At each end of its travel, a sliding bar in a robot's lift must come to rest against something. Two of these stops go into each robot, 400 a year.

Datum: the bar's leading edge at the end of its travel, on the surface of the 5 mm steel base plate. The bar is 40 wide in the direction of travel and 12 thick, and its underside passes 24 above the base. It should meet a self-adhesive rubber buffer, 16 in diameter and 6 thick, centred 30 above the base.

A gas spring can hold the bar against the stop with 650 N. Switches end the powered travel before that, so the actuator's force does not count. Between a rail carriage and a switch there is a strip 57 wide.

A bent angle is all this needs: a leg for the buffer and a foot on the base. I turn the foot inward, under the bar, where 24 mm of height are free anyway. The push then presses the heel down on the base, and the screws, 26 back from the leg's face, hold the foot with a good lever.

The sheet is 4 mm S235 and 36 wide. The spring's 650 N act 26 above the foot's top: 650 x 26 / (36 x 4² / 6) = 176 MPa, below yield. In 3 mm it would be over 300, and the leg would stay bent.

The leg is 42 high, so the buffer has 4 mm of steel above it. Two 5.5 holes, 18 apart, take M5 screws into the base, whose heads stay well under the bar.

Laser-cut, bent once, tumbled to take off the burrs, and zinc-plated.

The part in CadQuery (millimetres):

```python
"""Stop bracket. The origin lies on the base at the leg's inner face, 6 beyond the bar's edge at the end of its travel; the bar arrives in the direction of +X."""

import cadquery as cq

SIDES = (-1, 1)  # right, left
CLEAR = {3: 3.4, 4: 4.5, 5: 5.5, 6: 6.6, 8: 9.0, 10: 11.0, 12: 13.0}
PLATE = 4
STOP_W = 36
STOP_FOOT = 40
STOP_H = 42
STOP_SCREW = (-26, 9)

STOP_HOLES = [(STOP_SCREW[0], s * STOP_SCREW[1]) for s in SIDES]


def make_stop_bracket():
    section = [
        (-STOP_FOOT, 0),
        (PLATE, 0),
        (PLATE, STOP_H),
        (0, STOP_H),
        (0, PLATE),
        (-STOP_FOOT, PLATE),
    ]
    return (
        cq.Workplane("XZ")
        .polyline(section)
        .close()
        .extrude(STOP_W / 2, both=True)
        .edges(cq.selectors.NearestToPointSelector((0, 0, PLATE)))
        .fillet(PLATE)
        .edges(cq.selectors.NearestToPointSelector((PLATE, 0, 0)))
        .fillet(2 * PLATE)
        .copyWorkplane(cq.Workplane("XY"))
        .pushPoints(STOP_HOLES)
        .circle(CLEAR[5] / 2)
        .cutBlind(PLATE)
    )


result = make_stop_bracket()
```
